This piece turns a robot's head and guides its nod. Datum: where yaw and pitch axes cross, 28 mm above the deck; x forward, y left, z up.

- Steel axle on the yaw axis, 10 mm thick, from the deck to z 6.
- Steel pin on the pitch axis, 6 mm thick, through that axle; its collar bears on your face at y 6.5. The head's lug, radius 9.5, turns beyond it.
- Two rods, 3 mm thick, with 10.5 mm eyes, pivot on M3 screws at x ±10, z 0. They fill y −8.5 to −11.5, screw heads reach −13.2, and they lean up to 60 degrees to the rear and 55 forward. Through them the nod's servo holds 1.0 N m.
- Driving gear: 20 teeth, module 1.2, 5 mm face from z −28 to −23, 24 mm behind the yaw axis, ratio 1:1, 1.0 N m.
- The gears' cover ends 8 mm above the deck and leaves a 20 mm wide slot.
- At full nod, 80 degrees forward, the lower edge of the head's chin, 50 mm wide, comes back to x 14.0, z −15.8.

A fall puts 200 N on the head, 42.5 mm up. 60 a year, indoors.

The steel axle and pin can carry a fall to the side, so my piece only has to join them, drive them and hold the rods. A fall to the front or rear turns the head on the pin, with 200 × 0.0425 = 8.5 N m. The nod's servo holds only 1.0 N m and gives way, so each rod brings about 1.0 / (0.02 × cos 60°) = 100 N at its greatest lean. The print grips 3.5 mm of each 4 mm thick insert, and the rod pulls 3.75 mm from the middle of that grip: 100 / 14 + 6 × 375 / 49 = 53 MPa at the mouth, which PLA bears in compression with little to spare. The 20 teeth see 1.0 / 0.012 = 83 N. My gear starts 0.5 mm above the deck, so 4.5 mm of the faces mesh: 83 / (4.5 × 1.2 × 0.36) = 43 MPa, which printed PLA, good for 45 to 60 MPa along its layers, just bears. Gear and post can thus be one print, standing on the gear.

A 19 mm round waist passes the cover's slot. Above it stands a block, 28 by 32 mm, that starts 1 mm over the cover. Its front, at x 14, would touch the chin at full nod, so below z −10 it is cut back to x 13.4, which leaves 0.6 mm. Its left side is cut back to y 6.5, down to 10.5 mm below the axis, which clears the lug by 1 mm. On the right a 7 mm slot takes the rods behind a 2.5 mm cheek, and openings in the cheek let a driver reach their screws.

The rods' threads are brass inserts in two short bosses; each stands 0.5 mm proud, so the rod runs clear of the print. The bores are reamed to 9.96 and 5.94 mm for a press fit.

The model, in CadQuery:

```python
"""Neck post. A square block on a spur gear, pressed on the steel neck axle. The rods swing in a slot behind its right cheek; its left side is stepped for the head's lug."""

from math import acos, atan2, cos, degrees, hypot, pi, radians, sin, tan
import cadquery as cq

NECK = 28
GAP = 0.5  # between links that turn past each other
LEAD = 0.4  # lead-in chamfer
M3 = (3.4, 6.2)
INSERT_D, INSERT_L = 4, 4  # heat-set: outside, length
PRESS = 0.04
THINNING = 0.12  # of each spur tooth
SPUR_FORM = (20, 0.9, 1.15)
SPUR_MODULE = 1.2
SPUR_TEETH = 20
SPUR_W = 5
SPUR_GAP = SPUR_MODULE * SPUR_TEETH
SPUR_PHASE = 180 / SPUR_TEETH
JOURNAL_D = 5.98
NECK_THROW = 10
POST_T = 13
POST_HALF = 14
ROD_STAND = 2
LUG_R = 9.5
BLOCK_HALF, BLOCK_FOOT, BLOCK_TOP, CHEEK_T, NECK_WAIST = 16, -19, 7, 2.5, 19  # the square neck block, its cheek outside the rods, and the round waist under it
CHIN_FACE, CHIN_TOP = 13.4, -10  # the block's front below this level, clear of the chin at full nod
NECK_CORE = (10, NECK + 6)
ROD_EYE = 10.5


def polar(radius, angle, centre=(0, 0)):
    return centre[0] + radius * cos(radians(angle)), centre[1] + radius * sin(radians(angle))


def block(x0, x1, y0, y1, z0, z1):
    return cq.Workplane("XY", origin=(x0, y0, z0)).box(x1 - x0, y1 - y0, z1 - z0, centered=False)


def seat(mouth, way, depth, diameter):
    """A bore with a lead-in at its mouth."""
    mouth, way = cq.Vector(*mouth), cq.Vector(*way)
    bore = cq.Solid.makeCylinder(diameter / 2, depth, mouth, way)
    return bore.fuse(cq.Solid.makeCone(diameter / 2 + LEAD, diameter / 2, LEAD, mouth, way))


def half_tooth(module, pitch_radius, radius, pressure, thinning=THINNING):
    """Half the angle of an involute tooth at that radius, in degrees."""
    involute = lambda angle: tan(angle) - angle
    base = pitch_radius * cos(radians(pressure))
    return degrees((pi * module / 2 - thinning) / (2 * pitch_radius) + involute(radians(pressure)) - involute(acos(min(base / radius, 1))))


def spur(foot):
    """The outline of the spur gears, with a tooth on +X. Under the base circle the flanks spread toward the root."""
    pitch, (pressure, addendum, dedendum) = SPUR_GAP / 2, SPUR_FORM
    radii = [pitch - dedendum * SPUR_MODULE, pitch * cos(radians(pressure)), pitch, pitch + addendum * SPUR_MODULE]
    flank = lambda tooth, side: [polar(r, 2 * SPUR_PHASE * tooth + side * (half_tooth(SPUR_MODULE, pitch, r, pressure) + spread)) for r, spread in zip(radii, (1, 0, 0, 0))]
    sketch = cq.Workplane("XY", origin=(0, 0, foot)).moveTo(*flank(-1, 1)[0])
    for tooth in range(SPUR_TEETH):
        rise, fall = flank(tooth, -1), flank(tooth, 1)
        sketch = sketch.lineTo(*rise[0]).lineTo(*rise[1]).threePointArc(rise[2], rise[3])
        sketch = sketch.lineTo(*fall[3]).threePointArc(fall[2], fall[1]).lineTo(*fall[0])
    return sketch.close()


NECK_PINS = [(NECK_THROW, 0), (-NECK_THROW, 0)]
NECK_ROD_Y = POST_T / 2 + ROD_STAND
POST_FOOT = GAP - NECK

half, top, cheek = POST_T / 2, POST_FOOT + SPUR_W, CHEEK_T - BLOCK_HALF

gear = spur(POST_FOOT).extrude(SPUR_W)
waist = cq.Workplane("XY", origin=(0, 0, top)).circle(NECK_WAIST / 2).extrude(BLOCK_FOOT - top)
head = (
    block(-POST_HALF, POST_HALF, -BLOCK_HALF, BLOCK_HALF, BLOCK_FOOT, BLOCK_TOP)
    .edges("|Y and >Z").fillet(3)
    .faces("<Y or >Y").edges().chamfer(0.8)
)
post = (
    gear.union(waist).union(head)
    .cut(block(-POST_HALF, POST_HALF, half, BLOCK_HALF, -LUG_R - 1, BLOCK_TOP))
    .cut(block(-POST_HALF, POST_HALF, cheek, -half, -ROD_EYE / 2 - 1, BLOCK_TOP))
    .cut(block(CHIN_FACE, POST_HALF, -BLOCK_HALF, BLOCK_HALF, BLOCK_FOOT, CHIN_TOP))  # clears the chin
)

# the round lug, its flanks tangent to the arc
lug_x, lug_z = polar(LUG_R - 1, degrees(acos((LUG_R - 1) / hypot(LUG_R, 1)) - atan2(1, LUG_R)), (0, 1))
lug = (
    cq.Workplane("XZ")
    .moveTo(-LUG_R, 0)
    .lineTo(LUG_R, 0)
    .lineTo(lug_x, lug_z)
    .threePointArc((0, LUG_R), (-lug_x, lug_z))
    .close()
    .extrude(half, both=True)
)
pin_bosses = (
    cq.Workplane("XZ", origin=(0, -half, 0))
    .pushPoints(NECK_PINS)
    .circle((INSERT_D + 3) / 2)
    .extrude(NECK_ROD_Y - GAP - half)
)
post = post.union(lug).union(pin_bosses)
for x, z in NECK_PINS:
    post = post.cut(seat((x, GAP - NECK_ROD_Y, z), (0, 1, 0), INSERT_L - GAP, INSERT_D))

# the driver's ways to the rod pins
ways = (
    cq.Workplane("XZ", origin=(0, cheek, 0))
    .pushPoints([(NECK_THROW + POST_HALF / 2, 0), (-NECK_THROW - POST_HALF / 2, 0)])
    .slot2D(POST_HALF + M3[1], M3[1])
    .extrude(CHEEK_T)
)
post = (
    post.cut(ways)
    .cut(seat((0, 0, POST_FOOT), (0, 0, 1), NECK_CORE[1] - NECK - POST_FOOT, NECK_CORE[0] - PRESS))
    .cut(seat((0, half, 0), (0, -1, 0), POST_T, JOURNAL_D - PRESS))
)

result = post
```
